Each front wheel of our cart turns on a steel knuckle, and a tie rod has to swing it. Design the lever between them: one per side, 40 a year, preferably the same piece for both.

Seen from above, with the kingpin's axis as origin, the knuckle's front face lies 17 mm ahead. It is flat and runs from 17 mm inboard to 38 mm outboard. The tie rod's ball is 62 mm ahead and 2 mm inboard. Its 8 mm stud points down, and the stud's shoulder rests on the lever, 17 mm below the ball's centre. The knuckle's face reaches from 29 mm below that shoulder to 7 mm above it.

At full lock the steering motor can put 700 N into one rod. It acts across the lever at one lock and largely along it at the other. The rod also rises toward the ball, so up to 200 N acts vertically. Road spray and stones reach the lever.

The lever is a flat plate, welded to the knuckle's front face. It is 8 mm thick and tapers from 30 mm at the weld to about 20 mm round the ball's hole, because the bending grows toward the knuckle.

At the weld, 45 mm from the ball, 700 N sideways gives 31.5 N m. The section has 8 × 30² / 6 = 1,200 mm³, so that is 26 MPa. The vertical 200 N adds 9 N m across the thin direction, on 320 mm³: 28 MPa. The ball is 21 mm above the plate's middle, so the pull also twists the plate, or at the other lock bends it by up to 700 N × 21 mm = 14.7 N m, another 46 MPa. But S355 yields at 355 MPa, so stones and kerbs have a wide reserve.

The 8 mm hole is reamed, because play there would let the wheel shimmy. That is done after welding, so that heat can't shift it.

A flat plate without bends can be turned over to serve the other side. The laser cuts it, and it is coated with the knuckle.

The part in CadQuery (millimetres):

```python
"""Steering arm. Welded to the knuckle's front. Seen from above on the left one; turned over, it serves the right."""

import cadquery as cq

KINGPIN_X = 198
KNUCKLE_W = 34
ARM_T = 8
BALL_X = 196
BALL_Y = -62

x, root = BALL_X - KINGPIN_X, -KNUCKLE_W / 2

result = (
    cq.Workplane("XY")
    .polyline([(-11, root), (x - 10, BALL_Y - 11), (x + 10, BALL_Y - 11), (19, root)])
    .close()
    .extrude(ARM_T)
    .edges("|Z")
    .edges("<Y")
    .fillet(9)
    .faces(">Z")
    .workplane(origin=(x, BALL_Y, ARM_T))
    .hole(8)
)
```
